The front end of a 25 mm air cylinder carries the whole product in a machine plate and guides its 10 mm rod. Take the plane where the body meets the barrel side as datum. Toward the barrel, the tube starts at 0.5 mm, narrows to 22.2 mm inside at 1.5 mm and widens to 25 mm at 4.4 mm; it is 26.5 mm outside. An O-ring 22 x 1.5 seals there. A stop pad, 18.8 mm across, lies from 6 to 9 mm, with three raised blocks that reach on to 11.5 mm and a 20 mm rim 1 mm thick at its back.

On the other side come a 12 x 12 mm bush, a rod seal 3.8 mm long for a 15 mm housing, with a wiper lip that tapers from 12.1 mm at its root to 11.5 mm, and a plate up to 5 mm thick under an 8 mm M26 x 1.5 nut. A vent plug with a parallel 1/8 pipe thread, 5.2 mm long, and a 13 mm head seats on the side. Stops hit with 1400 N. Make 20,000 a year.

Everything here sits on one axis, so I turn it from 6061-T6 bar, then mill the flats, tap the port and anodise.

The nose is 14 mm long: 5 mm of plate and 8 mm of nut leave 1 mm. Its relief lies next to the shoulder, under the plate. Inside, from the front, a 12.5 mm mouth passes the wiper but keeps the seal in its 15 x 4 mm groove. A 1 mm land separates the seal from the bush seat.

The groove and cone on the spigot match the barrel's end; the pad's recess is undercut for its rim.

Four flats, 30 mm apart, are 14.9 mm wide, so the 13 mm plug head seats fully. The vent port is only 8 mm deep. Its floor stays 0.8 mm outside the 12.4 mm air way round the rod, and a 3 mm hole joins the two.

The model, in CadQuery:

```python
"""Front cap."""

import math
import cadquery as cq

BORE = 25
EDGE = 0.2  # broken edges
LEAD, SMALL_LEAD = 0.5, 0.3  # lead-in chamfers, on thick and on thin walls
SEAL_LEAD = 20  # degrees, on the ends that pass a seal
CAP_D = 33.5
CAP_AF = 30  # four flats for a 30 mm spanner
FRONT_L = 14.5
COLLAR_L = 0.5  # as wide as the barrel, whose end stops on it
SPIGOT_D, SPIGOT_L = BORE - 0.04, 9
SPIGOT_LEAD = 1
CORD_DEPTH, CORD_GROOVE_W = 1.2, 2  # squeezes a cord by a fifth
CAP_RING_Z = 6.2
CONE_Z = 4.4  # top of the groove's slope
FRONT_WAY_D = 12.4  # air way round the rod to the vent
PORT_D = 9.728
PORT_MINOR = 8.62  # across the thread's crests, which ISO 7-1 holds to 8.495 to 8.637
PORT_SINK_D = 10.3
PORT_IN = 7.5  # from the body's outer face
VENT_THREAD_L = 4.7  # full thread in the front port, which only takes the vent plug
TAP_LEAD, TAP_ROOM = 1.8, 1.5  # a bottoming tap's two unfinished threads, and the room under its tip
ORIFICE_D = 3
NOSE_D = 26
NOSE_L = 14
NOSE_CHAMFER = 1.1
NOSE_RELIEF_D, NOSE_RELIEF_W = 23.7, 2.5
MOUTH_D, MOUTH_L = 12.5, 1.5  # lip that keeps the rod seal in
GLAND_D, GLAND_W = 15, 4  # rod seal's groove
LAND_D, LAND_L = 10.8, 1  # between rod seal and bush
BUSH_D, BUSH_L = 12, 12  # ISO 3547 bush 10 x 12 x 12 in an H7 seat
BARREL_D = 26.5
NECK_D = 23.8
NECK_WALL = 0.8  # rolling thickens the wall a little
NECK_Z = 1.5
BUMPER_D = 18.8
BUMPER_T = 3
BUMPER_RIM_D = 20
BUMPER_GROOVE_W = 1.1
GROOVE_D = NECK_D - 2 * NECK_WALL
COLLAR_D = BARREL_D
FRONT_PORT_DEPTH = VENT_THREAD_L + TAP_LEAD + TAP_ROOM
BUMPER_Z = SPIGOT_L - BUMPER_T
NOSE_Z = -FRONT_L - NOSE_L
GLAND_Z = NOSE_Z + MOUTH_L + GLAND_W
BUSH_Z = GLAND_Z + LAND_L


def slope(length, degrees):
    return length * math.tan(math.radians(degrees))


def half_section(*corners):
    """A half section to revolve about Z, from its corners (diameter, z)."""
    return cq.Workplane("XZ").polyline([(d / 2, z) for d, z in corners]).close()


def band(inner_d, outer_d, z, width):
    """The half section of a ring or groove that starts at z."""
    return half_section((inner_d, z), (outer_d, z), (outer_d, z + width), (inner_d, z + width))


def cap_blank(length, port_depth):
    """The cap before its nose and bore: body with four flats, port, spigot for the rolled joint and the bumper's seat."""
    body = (
        cq.Workplane("XY")
        .circle(CAP_D / 2)
        .extrude(-length)
        .edges("%CIRCLE")
        .chamfer(EDGE)
        .intersect(cq.Workplane("XY").rect(CAP_AF, CAP_AF).extrude(-length))
    )
    # Collar, the groove that the barrel is rolled into, and the spigot with its lead-in
    spigot = half_section(
        (0, 0), (COLLAR_D, 0), (COLLAR_D, COLLAR_L), (GROOVE_D, COLLAR_L), (GROOVE_D, NECK_Z), (SPIGOT_D, CONE_Z),
        (SPIGOT_D, SPIGOT_L - SPIGOT_LEAD), (SPIGOT_D - 2 * slope(SPIGOT_LEAD, SEAL_LEAD), SPIGOT_L), (0, SPIGOT_L),
    ).revolve(360, (0, 0), (0, 1))
    cord_groove = band(BORE - 2 * CORD_DEPTH, BORE, CAP_RING_Z - CORD_GROOVE_W / 2, CORD_GROOVE_W).revolve(360, (0, 0), (0, 1))
    # Bumper's recess, undercut for its rim
    recess = half_section(
        (0, BUMPER_Z), (BUMPER_RIM_D, BUMPER_Z), (BUMPER_RIM_D, BUMPER_Z + BUMPER_GROOVE_W), (BUMPER_D, BUMPER_Z + BUMPER_GROOVE_W),
        (BUMPER_D, SPIGOT_L - SMALL_LEAD), (BUMPER_D + 2 * SMALL_LEAD, SPIGOT_L), (0, SPIGOT_L),
    ).revolve(360, (0, 0), (0, 1))
    # Port with a flat floor and the orifice to the middle
    port = (
        cq.Workplane("XZ", origin=(CAP_AF / 2, 0, PORT_IN - length))
        .polyline([
            (0, 0),
            (0, PORT_SINK_D / 2),
            (-(PORT_SINK_D - PORT_D) / 2, PORT_D / 2),
            (TAP_ROOM - port_depth, PORT_D / 2),
            (TAP_ROOM - port_depth, PORT_MINOR / 2),
            (-port_depth, PORT_MINOR / 2),
            (-port_depth, ORIFICE_D / 2),
            (-CAP_AF / 2, ORIFICE_D / 2),
            (-CAP_AF / 2, 0),
        ])
        .close()
        .revolve(360, (0, 0), (1, 0))
    )
    return body.union(spigot).cut(cord_groove).cut(recess).cut(port)


# Threaded nose with its relief
nose = half_section(
    (0, NOSE_Z), (NOSE_D - 2 * NOSE_CHAMFER, NOSE_Z), (NOSE_D, NOSE_Z + NOSE_CHAMFER), (NOSE_D, -FRONT_L - NOSE_RELIEF_W),
    (NOSE_RELIEF_D, -FRONT_L - NOSE_RELIEF_W), (NOSE_RELIEF_D, -FRONT_L), (0, -FRONT_L),
).revolve(360, (0, 0), (0, 1))

# From the nose inward: mouth, seal groove, land, bush seat with its lead-in, air way
bore = half_section(
    (0, NOSE_Z), (MOUTH_D + 2 * LEAD, NOSE_Z), (MOUTH_D, NOSE_Z + LEAD), (MOUTH_D, GLAND_Z - GLAND_W),
    (GLAND_D, GLAND_Z - GLAND_W), (GLAND_D, GLAND_Z), (LAND_D, GLAND_Z), (LAND_D, BUSH_Z), (BUSH_D, BUSH_Z),
    (BUSH_D, BUSH_Z + BUSH_L), (FRONT_WAY_D, BUSH_Z + BUSH_L + LEAD), (FRONT_WAY_D, SPIGOT_L), (0, SPIGOT_L),
).revolve(360, (0, 0), (0, 1))

result = cap_blank(FRONT_L, FRONT_PORT_DEPTH).union(nose).cut(bore)
```
